Three loose pins of 2 mm, with ends chamfered to 1.6 mm, press on the front of this part on a 10 mm radius, and it passes their load to a coil spring behind it. The spring is 19.5 mm outside, of 2.3 mm wire, and starts with a shim ring of 14.1 by 20 mm, 0.1 to 1.0 mm thick. All this sits in the torque clutch of an electric screwdriver, in a greased bore of 22.3 mm, around a 7 mm shaft that turns at 1,000 rpm; the part slides 9 mm when the torque is set, carries up to 158 N, and is needed 1,200 times a year.

The seat has to spread three points of load into a ring and keep spring and shim off the turning shaft. Its flange is 22.1 mm across, 0.1 mm clear of the bore all round, so the pins' ends land wholly on it. The bore doesn't keep it from tilting, as the 2 mm flange measures only 22.2 mm from corner to corner; the spring does, by pressing it square against the three pins.

Behind the 2 mm flange stands a guide of 14 mm, which centres the shim and leaves 0.45 mm a side inside the spring. It is 3.5 mm long: even with the thickest shim, 2.5 mm remains, about one wire. The 10 mm bore clears the shaft by 1.5 mm.

Each pin presses with 158 / 3 = 53 N on a 1.6 mm end, or 26 MPa. Soft steel carries that, so I turn the seat in one piece from free-cutting 11SMnPb30 and don't harden it.

CAD program (CadQuery, mm):

```python
"""Spring seat."""

import cadquery as cq

CHAMFER = 0.3
SEAT_ROOM = 22.3
SEAT_T = 2
SEAT_L = 5.5
SEAT_D = SEAT_ROOM - 0.2
SPRING_GUIDE = 14
SEAT_BORE = 10

seat = (
    cq.Workplane("XY")
    .circle(SEAT_D / 2)
    .extrude(SEAT_T)
    .edges("%CIRCLE")
    .chamfer(0.2)
    .faces(">Z")
    .workplane()
    .circle(SPRING_GUIDE / 2)
    .extrude(SEAT_L - SEAT_T)
    .faces(">Z")
    .workplane()
    .hole(SEAT_BORE)
)
seat = seat.faces(">Z").edges().chamfer(CHAMFER)
seat = seat.faces("<Z").edges(cq.selectors.RadiusNthSelector(0)).chamfer(CHAMFER)

result = seat
```
